Four legs reach out diagonally under a camera robot's cabinet and keep it from tipping. Design the leg between cabinet and foot plate. Measure x along the diagonal from the cabinet's centre, y across, and z from the underside of the cabinet's floor.

The floor, above, has M6 threads at x = 260, y = ±22. At x = 368, y = ±22 it has clearance holes, with M6 threads in the cabinet's corner above them. The cabinet's corner ends at x = 424. A steel foot plate, 12 mm thick and 80 wide, lies on z = 0 from x = 512 outward and is welded to the leg. Under it a caster plate begins at x = 525.5. Two tie bars run beneath the leg, with M6 threads at x = 476, y = ±22; their screws go in from above, at ankle height. On one leg a cable gland 17 mm across hangs at (276, −64). The caster, at x = 562, pushes up with 560 N. We build 1,200 a year.

The leg is a flat cantilever, so plate does the job: 8 mm S235, laser cut, 80 mm wide like the foot plate and clear of the gland. The highest bending is taken at the corner screws: 560 N × 194 mm over (80 − 13.2) × 8²/6 mm³ gives 152 MPa, against a yield of 235.

It runs from x = 240 to 518. The outer end laps 6 mm under the foot plate, so one fillet weld goes above and one below. The 7.5 mm left before the caster plate takes a 5 mm fillet. Four plain 6.6 mm holes take the screws from below into floor and corner. The two tie bar holes are drilled and countersunk from above, so that no head stands up where people walk. The corners have a 2 mm radius.

The model, in OpenSCAD:

```openscad
// Outrigger. Here z = 0 is the leg's underside; its top, at z = 8, lies against the underside of the cabinet's floor.

$fn = 96;
eps = 0.01;

CLEAR = [[2.5, 2.9], [3, 3.4], [4, 4.5], [5, 5.5], [6, 6.6], [8, 9]];
SUNK_HEAD = 2.24;  // ISO 10642: head over thread diameter
RIGGER_W = 80;
RIGGER_T = 8;
RIGGER_FROM = 240;
RIGGER_TO = 518;
RIGGER_BOLTS = [[260, -22], [260, 22]];
CORNER_BOLTS = [[368, -22], [368, 22]];
BAR_SCREW = [476, 22];

// Through holes that go down from each place.
module drilled(places, d, depth) {
    for (place = places)
        translate(place)
            translate([0, 0, -depth - eps])
                cylinder(d = d, h = depth + 2 * eps);
}

// Countersunk clearance holes; the cone runs on above the face.
module sunk(places, size, depth) {
    drilled(places, lookup(size, CLEAR), depth);
    rim = SUNK_HEAD * size / 2;
    for (place = places)
        translate(place)
            translate([0, 0, size / 2 - rim])
                cylinder(r1 = size / 2, r2 = rim + 1, h = rim + 1 - size / 2);
}

function bar_screws() = [for (side = [-1, 1]) [BAR_SCREW[0], side * BAR_SCREW[1]]];

difference() {
    linear_extrude(RIGGER_T)
        translate([(RIGGER_FROM + RIGGER_TO) / 2, 0])
            offset(r = 2)
                offset(delta = -2)
                    square([RIGGER_TO - RIGGER_FROM, RIGGER_W], center = true);
    translate([0, 0, RIGGER_T]) {
        drilled(concat(RIGGER_BOLTS, CORNER_BOLTS), lookup(6, CLEAR), RIGGER_T);
        sunk(bar_screws(), 6, RIGGER_T);
    }
}
```
